Current leaves the top of a clamped power chip through this part, which also houses the chip's central trigger contact. Heights are from its lower contact face.

- Below: a washer 24 mm outside, 5.7 mm inside, in dry contact under 5,250 N.
- The force arrives on an insulating washer 24 mm across with an 11.4 mm hole. Its neck surrounds the part up to height 14.8.
- Trigger contact: a plastic plug 7 mm long, 5.78 mm across at its mouth, tapering 0.6° a side. It is pushed in from below.
- A thin wire from the plug must come out sideways between heights 14.8 and 20.2.
- Above: a copper tube, bore 11.8, covers it from 20.2 to a closed end at 40.2. They are joined cold between 30.2 and 37.2.
- Current: 393 A rms.
- 20,000 pieces a year.

A wide foot on a slim stem is a headed shape, so the post is cold-headed from oxygen-free copper, then drilled, and its contact face lapped.

The head is 24 mm across and 2.5 mm thick. The stem is 11 mm, which passes the washer with 0.4 mm of play, and ends at 39 mm, 1.2 mm short of the tube's closed end. The tube's crimp necks it to a hexagon 9.8 mm across flats.

The plug's pocket is 5.7 mm wide and 7 mm deep, so the taper enters freely and wedges at the mouth. A 4.2 mm bore continues to 13 mm. A second bore at 45° leaves the stem centred at height 17 and turns the wire outward as it is pushed up. The narrowest section, beside the pocket, is 70 mm²: 5.6 A/mm².

CAD program (OpenSCAD, mm):

```openscad
// Cathode post. The crimp of the cathode tube necks its stem.

$fn = 96;
eps = 0.01;

HEX_H = 8;
PEDESTAL_H = 0.5;
BOSS_H = 2;
CHIP_T = 0.5;
ANODE_T = 1.2;
FOIL_T = 0.1;
MOLY_T = 0.5;
HEAD_D = 24;
HEAD_H = 2.5;
STEM_D = 11;
POST_H = 39;
EDGE = 0.5;
POCKET_D = 5.7;
LOCATOR_H = 7;
WIRE_BORE = 4.2;
WIRE_BORE_H = 13;
WINDOW_H = 11.5;
WINDOW_ANGLE = 45;
POST_CRIMP = [43, 50, 6, 9.8];  // start and stop (heights over the device's seat, POST_Z below the contact face), flats, across flats
FLOOR_Z = HEX_H + BOSS_H;
ANODE_Z = FLOOR_Z + PEDESTAL_H;
CHIP_Z = ANODE_Z + ANODE_T;
FOIL_Z = CHIP_Z + CHIP_T;
POST_Z = FOIL_Z + FOIL_T + MOLY_T;

// A rod that stands at foot_z, with the flats of the crimp; they run out at 45 degrees.
module crimped_rod(d, length, foot_z, crimp, edge) {
    low = crimp[0] - foot_z;
    high = crimp[1] - foot_z;
    flats = crimp[2];
    r = crimp[3] / 2;
    difference() {
        rotate_extrude()
            polygon([[0, 0], [d / 2, 0], [d / 2, length - edge], [d / 2 - edge, length], [0, length]]);
        for (k = [0 : flats - 1])
            rotate([0, 0, 360 * k / flats])
                rotate([90, 0, 90])
                    linear_extrude(height = 2 * d, center = true)
                        polygon([[r, low], [r + d, low - d], [r + d, high + d], [r, high]]);
    }
}

difference() {
    union() {
        cylinder(d = HEAD_D, h = HEAD_H);
        crimped_rod(STEM_D, POST_H, POST_Z, POST_CRIMP, EDGE);
    }
    translate([0, 0, -eps])
        cylinder(d = POCKET_D, h = LOCATOR_H + eps);
    translate([0, 0, -eps])
        cylinder(d = WIRE_BORE, h = WIRE_BORE_H + eps);
    // the slant turns the gate wire out as it is pushed up
    translate([0, 0, WINDOW_H])
        rotate([0, WINDOW_ANGLE, 0])
            cylinder(d = WIRE_BORE, h = STEM_D);
}
```
